Outer cover of a centrifuge lid, white and wipeable. Datum: rotor axis, x right, y back; z from the underside of the lid's 1.5 mm steel plate.

The plate spans x ±120.5, y −119 to 137.5, with 4.5 mm holes at (±90.5, −64) and (±90.5, 62.5). The housing below is 265 mm wide and ends at y 142. Its top edge runs through (y, z) (−56, −27), (−20, −15), (10, −6), (50, 1), (100, 3.5), and climbs forward from the first point at 26.5 degrees; follow it.

At the back, 3 mm hinge arms at x ±75 reach z 27, and 2 mm spring wires stand at x ±59.5; both stay put while the lid swings 98.5 degrees about the hinge axis at y 127, z 13. The spring's crossbar, 2 mm wire at y 87, z 18, pushes up with 40 N. A 23.8 mm window with a 31.8 mm inner flange sits on the axis.

Users may pull 100 N at the front edge. Height limit: z 80. 3,000 a year.

The domed form and 3,000 a year point to injection moulding: ABS with 2.5 mm walls. The dome rises to z 41, and its lower edge follows the housing with a 0.8 mm gap.

Four bosses take 4.2 mm tapping screws from beneath, so none shows on the closed lid. A 100 N pull at the front edge levers on the front pair: 100 × 194 / 126.5 = 153 N, or 77 N each. Over a boss section of 46 mm² that is 1.7 MPa. The pilots stop at the inside of the roof.

A thin rim stands 0.5 mm outside the plate and locates the shell on it. It stops towards the back.

Two ribs at x ±20 have saddles, open downward, that take the spring's crossbar. Notches in the back wall, 8 mm wide for the arms and 5 mm for the wires, let the lid swing past them. The window sits in a 24 mm hole with its flange inside. Bosses, ribs and notches have draft.

The part in FreeCAD (millimetres):

```python
"""Lid shell."""

import math
import FreeCAD as App
import Part
from FreeCAD import Vector

SIDES = (1, -1)
SEAM = [(-56, 193), (-20, 205), (10, 214), (50, 221), (100, 223.5), (160, 223)]  # y, z of the housing's top edge, from the lid's lowest point (its wing) backward; z here is from the bench, with the plate's underside at LID_Z
SEAM_RISE = 26.5  # degrees, from the wing forward
LID_Z = 220
HINGE_Y = 127
HINGE_H = 13
LID_T, LID_WALL, LID_GAP = 1.5, 2.5, 0.8
PLATE = [(55, 137.5), (107, 99), (120.5, 0), (99, -119)]  # ends of its tangent arcs, from the back to the front corner
LID_PLAN = [(103, -125.5), (115, -102), (123.5, -70), (128, -35), (129.5, 2), (127.5, 42), (121.5, 82), (115, 106), (102, 126.5), (82, 137.5), (45, 140.5), (0, 141)]
LID_FRONT = -131.5
LID_CROWN = [(-5.5, -30), (-3.5, -15), (-1.5, -2), (0.7, 10), (4.3, 21), (8.5, 29), (15, 34.5), (27, 38.5), (45, 40.5), (70, 41)]  # inset from LID_PLAN, height
LID_TOP = LID_CROWN[-1][1]
LID_SCREWS = [(s * 90.5, y) for y in (-64, 62.5) for s in SIDES]
WINDOW_D = 24
ARM_X = 75
LEG_X = 59.5
WIRE = 2
COIL_R = 5
SPRING_LEG = 40


def knots(points):
    steps = [math.dist(a, b) for a, b in zip(points, points[1:])]
    return [sum(steps[:k], 0.0) for k in range(len(points))]


def spline(points, **options):
    curve = Part.BSplineCurve()
    curve.interpolate(Points=points, **options)
    return curve.toShape()


def below_seam(lift=0):
    (y, z), reach, r = SEAM[0], 120, 10
    rise = math.radians(SEAM_RISE)
    corner, across = Vector(0, y, z), Vector(0, math.sin(rise), math.cos(rise))
    params = knots(SEAM)
    seam = spline([Vector(0, *p) for p in SEAM], Parameters=params)

    # the round at the wing touches the seam at u and the straight rise at foot
    low, high = 0, params[1]
    for _ in range(50):
        u = (low + high) / 2
        normal = Vector(1, 0, 0).cross(seam.tangentAt(u))
        centre = seam.valueAt(u) + normal * r
        if (centre - corner).dot(across) < r:
            low = u
        else:
            high = u
    foot = centre - across * r
    middle = centre - (normal + across).normalize() * r

    points = [
        seam.valueAt(params[-1]),
        Vector(0, SEAM[-1][0], -10),
        Vector(0, -280, -10),
        Vector(0, -280, 250),
        Vector(0, y - reach, z + reach * math.tan(rise)),
        foot,
    ]
    edges = [seam.Curve.toShape(u, params[-1])]
    edges += [Part.makeLine(a, b) for a, b in zip(points, points[1:])]
    edges.append(Part.Arc(foot, middle, seam.valueAt(u)).toShape())
    side = Part.Face(Part.Wire(edges))
    return side.extrude(Vector(320, 0, 0)).translated(Vector(-160, 0, lift))


def plate_outline(grow):
    (x, back), front, r = PLATE[0], PLATE[-1][1], 3
    start, normal, arcs = Vector(-x, back, 0), Vector(0, 1, 0), []
    for px, py in PLATE[1:]:
        end = Vector(-px, py, 0)
        chord = end - start
        radius = -chord.dot(chord) / (2 * chord.dot(normal))
        centre = start - normal * radius
        arcs.append([centre, radius, normal, (end - centre).normalize()])
        start, normal = end, arcs[-1][-1]

    # the front corner's round touches the last arc and the front edge
    dy = front + r - centre.y
    middle = Vector(centre.x - math.sqrt((radius - r) ** 2 - dy**2), front + r, 0)
    touch = (middle - centre).normalize()
    arcs[-1][-1] = touch
    arcs.append([middle, r, touch, Vector(0, -1, 0)])

    left = []
    for centre, radius, first, last in arcs:
        normals = (first, (first + last).normalize(), last)
        left.append([centre + n * (radius + grow) for n in normals])
    right = [[Vector(-p.x, p.y, 0) for p in reversed(arc)] for arc in reversed(left)]

    edges = [Part.Arc(*arc).toShape() for arc in left]
    edges.append(Part.makeLine(left[-1][-1], right[0][0]))
    edges += [Part.Arc(*arc).toShape() for arc in right]
    edges.append(Part.makeLine(right[-1][-1], left[0][0]))
    return Part.Wire(edges)


def plate_block(grow, flare):
    """The plate's outline raised to LID_TOP, wider there by flare all round."""
    top = plate_outline(grow + flare).translated(Vector(0, 0, LID_TOP))
    return Part.makeLoft([plate_outline(grow), top], True, True)


def lid_body(w):
    """The lid's dome, w inside its outer face."""
    half, back, wires = max(x for x, y in LID_PLAN), LID_PLAN[-1][1], []
    plan = [*LID_PLAN, *((-x, y) for x, y in LID_PLAN[-2::-1])]
    crown = spline([Vector(d, z, 0) for d, z in LID_CROWN])
    length = crown.Curve.length()
    for k in range(21):
        u = crown.Curve.parameterAtDistance(length * k / 20)
        inset = crown.valueAt(u) + crown.tangentAt(u).cross(Vector(0, 0, w))
        d, z = inset.x, inset.y if k < 20 else LID_TOP - w

        def shrunk(x, y):
            return Vector(x * (1 - d / half), LID_FRONT + d + (y - LID_FRONT) * (1 - 2 * d / (back - LID_FRONT)), z)

        side = [shrunk(*p) for p in plan]
        wires.append(
            Part.Wire(
                [
                    spline(side, Parameters=knots(plan)),
                    spline([side[-1], shrunk(0, LID_FRONT), side[0]]),
                ]
            )
        )
    return Part.makeLoft(wires, True, False, False, 8)


def lid_room():
    """All that lies under the lid shell: less the rim round the plate, four bosses and two seats for the spring."""
    seat = (HINGE_Y - SPRING_LEG, HINGE_H + COIL_R - 0.2)
    draft = math.tan(math.radians(0.6))
    ribs = plate_block(1.9, LID_TOP * draft).cut(plate_block(0.5, -LID_TOP * draft))
    behind = [(HINGE_Y, -1), (150, -1), (150, 45), (HINGE_Y + 1, 45), (HINGE_Y, -1)]
    behind = Part.Face(Part.makePolygon([Vector(-130, y, z) for y, z in behind]))
    ribs = ribs.cut(behind.extrude(Vector(260, 0, 0)))

    foot, high = Vector(0, 0, LID_T), LID_TOP - LID_T
    boss = Part.makeCone(4.2, 4.55, high, foot).cut(Part.makeCone(1.72, 1.36, high, foot))
    added = [boss.translated(Vector(x, y, 0)) for x, y in LID_SCREWS]

    ends = []
    for rise in (0, 24):
        dx, dy = 1.6 / 2 + rise * draft, 14 / 2 + rise * draft
        corners = [(-dx, -dy), (dx, -dy), (dx, dy), (-dx, dy), (-dx, -dy)]
        ends.append(Part.makePolygon([Vector(x, seat[0] + y, seat[1] - 0.5 + rise) for x, y in corners]))
    rest = Part.makeLoft(ends, True, True)
    added += [rest.translated(Vector(s * 20, 0, 0)) for s in SIDES]
    ribs = ribs.multiFuse(added)

    r = (WIRE + 0.4) / 2
    centre = Vector(-25, *seat)
    a, b = centre + Vector(0, r, 0), centre - Vector(0, r, 0)
    down = Vector(0, 0, -2)
    groove = Part.Wire(
        [
            Part.Arc(a, centre + Vector(0, 0, r), b).toShape(),
            Part.makeLine(b, b + down),
            Part.makeLine(b + down, a + down),
            Part.makeLine(a + down, a),
        ]
    )
    ribs = ribs.cut(Part.Face(groove).extrude(Vector(50, 0, 0)))

    room = lid_body(LID_WALL).fuse(below_seam(LID_GAP - LID_Z)).cut(ribs)
    openings = []
    for x, width, high in ((ARM_X, 8, 28), (LEG_X, 5, 23)):  # notches for the hinge arms and the spring's legs
        low, top = width / 2, width / 2 - (high + 2) / math.tan(math.radians(89))
        corners = [(-low, -2), (low, -2), (top, high), (-top, high), (-low, -2)]
        for s in SIDES:
            notch = Part.Face(Part.makePolygon([Vector(s * x + dx, 122, z) for dx, z in corners]))
            openings.append(notch.extrude(Vector(0, 25, 0)))
    openings.append(Part.makeCylinder(WINDOW_D / 2, 8, Vector(0, 0, LID_TOP - 4)))
    return room.multiFuse(openings)


result = lid_body(0).cut(lid_room())
Part.show(result)
```
